The upper chest of a humanoid robot has a shallow recess for a separate panel, so that the panel can be painted and exchanged apart from the large cover behind it.

Heights are above the floor with the robot standing; widths are seen from the front, centred on its middle.

- The recess is 1.2 deep and six-sided. Before its corners are rounded, it is about 120 wide at its lower edge (height 1,322), 200 at its widest (1,332) and 152 at the top (1,400), plus 0.4 all round.
- Its corners are rounded, by about 40 at the lower edge and 12 elsewhere.
- The surface behind bulges forward, leans back toward the top and turns round the sides.
- Totes may rub against it.
- It must lie without rocking, and no screws may show.

50 a year.

The chest curves in every direction, so the panel's back has to copy it or the panel will rock. I print it in PA12 powder to the same surface and paint it white.

The panel is 1.7 mm thick. A 0.1 mm glue line takes up small errors, and the face then stands 0.6 mm above the cover. A tote that leans back with the chest meets this exchangeable panel before the cover just around it. An upright one rubs first on the light bar at the chest's fullest part, 22 mm below the panel and over 2 mm further forward, and the panel spares neither the bar nor the cover there.

The outline leaves a 0.4 mm gap to the recess on every side. Before rounding, it is 120 mm wide below, 200 at its widest and 152 at the top, with corner radii of 40 and 12 mm to match.

It is a plain skin with no bosses or ribs, because the cover supports it over its whole back. Glue keeps the face free of screws.

The model, in CadQuery:

```python
"""Chest plate. A plain inset panel or trim."""

import math
import cadquery as cq

FAR = 400  # reach of a cut that goes right through


def paired(*spots):
    """The spots, then their mirror images in reverse: half an outline becomes a whole one."""
    return [*spots, *((-u, *rest) for u, *rest in reversed(spots))]


def even_sided(*rows):
    """Rows of a symmetric body, from z, half width, y from, y to and the corner cuts."""
    return tuple((z, -half, half, *rest) for z, half, *rest in rows)


REBATE, PROUD, BOND = 1.2, 0.6, 0.1  # an inset panel's seat, its rise over the shell, and its glue line
# A row is z, x from, x to, y from, y to, and how much the front and the rear corners are cut in x and y.
TORSO = even_sided((1088, 102, -80, 96, 30, 29, 26, 26), (1140, 108, -92, 98, 36, 42, 26, 26), (1210, 123, -105, 100, 48, 48, 30, 28),
                   (1265, 142, -116, 102, 54, 46, 36, 32), (1300, 146, -122, 102, 54, 46, 38, 34), (1350, 139, -113, 102, 46, 46, 34, 30),
                   (1405, 134, -96, 98, 44, 46, 32, 30), (1436, 132, -80, 90, 44, 40, 34, 32), (1456, 128, -50, 68, 40, 26, 36, 26), (1467, 108, -22, 42, 26, 12, 26, 12))
SOFT = 0.35  # 0.5 is fully rounded, less leaves facets

CHEST_PLATE = paired((60, 1322), (100, 1332), (76, 1400))


def contour(row, soft):
    """The closed curve of one row: an octagon with blended corners."""
    z, x0, x1, y0, y1, fx, fy, bx, by = row
    corners = [cq.Vector(x, y, z) for x, y in ((x0 + bx, y1), (x0, y1 - by), (x0, y0 + fy), (x0 + fx, y0),
                                               (x1 - fx, y0), (x1, y0 + fy), (x1, y1 - by), (x1 - bx, y1))]
    poles = []
    for k, c in enumerate(corners):
        a, b = c + (corners[k - 1] - c) * soft, c + (corners[(k + 1) % 8] - c) * soft
        poles += [(corners[k - 1] + c) * 0.5, *(a * (1 - t) ** 2 + c * (2 * t * (1 - t)) + b * t ** 2 for t in (soft / 2, 0.5, 1 - soft / 2))]
    points = [(poles[k - 1] + p * 4 + poles[(k + 1) % len(poles)]) * (1 / 6) for k, p in enumerate(poles)]
    return cq.Wire.assembleEdges([cq.Edge.makeSpline(points, periodic=True, parameters=list(range(len(points) + 1)))])


def evened(rows, count):
    """Rows at even steps, on curves that pass through the given ones and never overshoot them."""
    steps = [math.hypot(b[0] - a[0], max(abs(v - u) for u, v in zip(a[1:5], b[1:5]))) for a, b in zip(rows, rows[1:])]
    rates = [[(v - u) / h for u, v in zip(a, b)] for a, b, h in zip(rows, rows[1:], steps)]
    slopes = [rates[0], *([2 * p * q / (p + q) if p * q > 0 else 0 for p, q in zip(a, b)] for a, b in zip(rates, rates[1:])), rates[-1]]
    out = []
    for i in range(count):
        s, k = i * sum(steps) / (count - 1), 0
        while k < len(steps) - 1 and s > steps[k]:
            s, k = s - steps[k], k + 1
        t, h = s / steps[k], steps[k]
        out.append([(1 + 2 * t) * (1 - t) ** 2 * a + t * (1 - t) ** 2 * h * p + t * t * (3 - 2 * t) * b + t * t * (t - 1) * h * q
                    for a, b, p, q in zip(rows[k], rows[k + 1], slopes[k], slopes[k + 1])])
    return out


def skin(form, depth=0):
    """The form's body, or what lies deeper than depth under its surface; that runs past the open ends."""
    rows, last = [], len(form) - 1
    for k, row in enumerate(form):
        a, b = form[max(k - 1, 0)], form[min(k + 1, last)]
        sides = [row[i] + depth * math.hypot(1, (b[i] - a[i]) / (b[0] - a[0])) * (1 if i % 2 else -1) for i in range(1, 5)]
        past = depth / 10 * ((k == last) - (k == 0))
        rows.append((row[0] + past, *sides, *(cut - depth * (2 - math.sqrt(2)) for cut in row[5:])))
    return cq.Solid.makeLoft([contour(row, SOFT) for row in evened(rows, min(2 * len(rows), 20))])


region = (
    cq.Workplane("XZ")
    .polyline(CHEST_PLATE).close()
    .extrude(FAR)
    .edges("|Y and (not <Z)").fillet(12)
    .edges("|Y and <Z").fillet(40)
)

result = (
    region
    .intersect(cq.Workplane(obj=skin(TORSO, -PROUD)))
    .cut(cq.Workplane(obj=skin(TORSO, REBATE - BOND)))
)
```
